A beach cleaner's track is tightened by two M10 stainless bolts that push its front axle forward. They pass through a fixed bridge, and we lack the part that they screw into.

Take the centre of the bridge's front face as the origin. The bridge is 100 wide, 70 high and 10 mm thick. Its two slots, 11 mm wide and 30 mm to either side, are open at the top, so that bolts and this part drop in as one. Lock nuts on the bolts tighten against the bridge's rear face. Fork plates stand at 50 mm on each side. With the axle run right back, its collar is 22 mm ahead of the bridge.

Reversing at full torque can load each bolt with 2.8 kN. The place is wet, salty and full of sand. Order quantity: 120 a year.

The bolts push forward, so this part is pressed back against the bridge and only has to span the slots. A plain bar with two threads does it: S355 plate, 96 × 30 × 10, laser-cut, drilled and tapped M10 at 60 mm centres.

Ten millimetres gives one diameter of thread, which is ample for 2.8 kN. It also leaves 12 mm to the axle's collar at the end of its travel. The width leaves 2 mm to each fork plate, so the plate drops in freely and can hardly shift sideways.

The plate bears on the bridge over 12.5 mm outside each slot and over the 49 mm between them, and the lock nuts clamp the two together. The corners have 8 mm radii. It is zinc-plated rather than painted, which keeps thick coating out of the threads.

The model, in build123d:

```python
"""Tension plate."""

import math
from build123d import *

SIDES = (1, -1)  # right, left
BRIDGE_T = 10
TENSION_PLATE = (96, 30)
TENSION_X = 30


def rounded(points, plane=Plane.XY):
    """A face through corners (u, v) or (u, v, radius)."""
    edges, ends, count = [], [], len(points)
    spots = [Vector(p[0], p[1]) for p in points]
    for k, p in enumerate(points):
        a, b, r = (spots[k - 1] - spots[k]).normalized(), (spots[(k + 1) % count] - spots[k]).normalized(), p[2] if len(p) > 2 else 0
        half = math.radians(a.get_angle(b)) / 2
        ends.append((spots[k] + a * (r / math.tan(half)), spots[k] + b * (r / math.tan(half))))
        if r:
            edges.append(Edge.make_three_point_arc(ends[-1][0], spots[k] + (a + b).normalized() * (r / math.sin(half) - r), ends[-1][1]))
    assert all((ends[k][0] - ends[k - 1][1]).dot(spots[k] - spots[k - 1]) > -1e-4 for k in range(count)), points
    edges += [Edge.make_line(ends[k - 1][1], ends[k][0]) for k in range(count) if (ends[k - 1][1] - ends[k][0]).length > 1e-5]
    face = Face(Wire(edges))
    return plane * (face if face.normal_at().Z > 0 else -face)


def oblong(w, h, r=0, at=(0, 0)):
    """The corners of a rectangle about a point."""
    return [(at[0] + u * w / 2, at[1] + v * h / 2, r) for u, v in ((-1, -1), (1, -1), (1, 1), (-1, 1))]


def discs(d, spots=((0, 0),), plane=Plane.XY):
    return [plane * Face(Wire.make_circle(d / 2, Plane((*spot, 0)))) for spot in spots]


def pierce(faces, depth=1500):
    """Cuts the faces through the piece in hand, so far each way."""
    faces = faces if isinstance(faces, list) else [faces]
    extrude([face.translate(face.normal_at() * -depth) for face in faces], amount=2 * depth, mode=Mode.SUBTRACT)


def facing(y):
    """The rear view (x, z) at y; its normal points to the rear."""
    return Plane.XZ.offset(-y)


with BuildPart() as plate:
    extrude(rounded(oblong(*TENSION_PLATE, 8), facing(0)), amount=-BRIDGE_T)
    pierce(discs(10, [(side * TENSION_X, 0) for side in SIDES], facing(0)))  # M10

result = plate.part
```
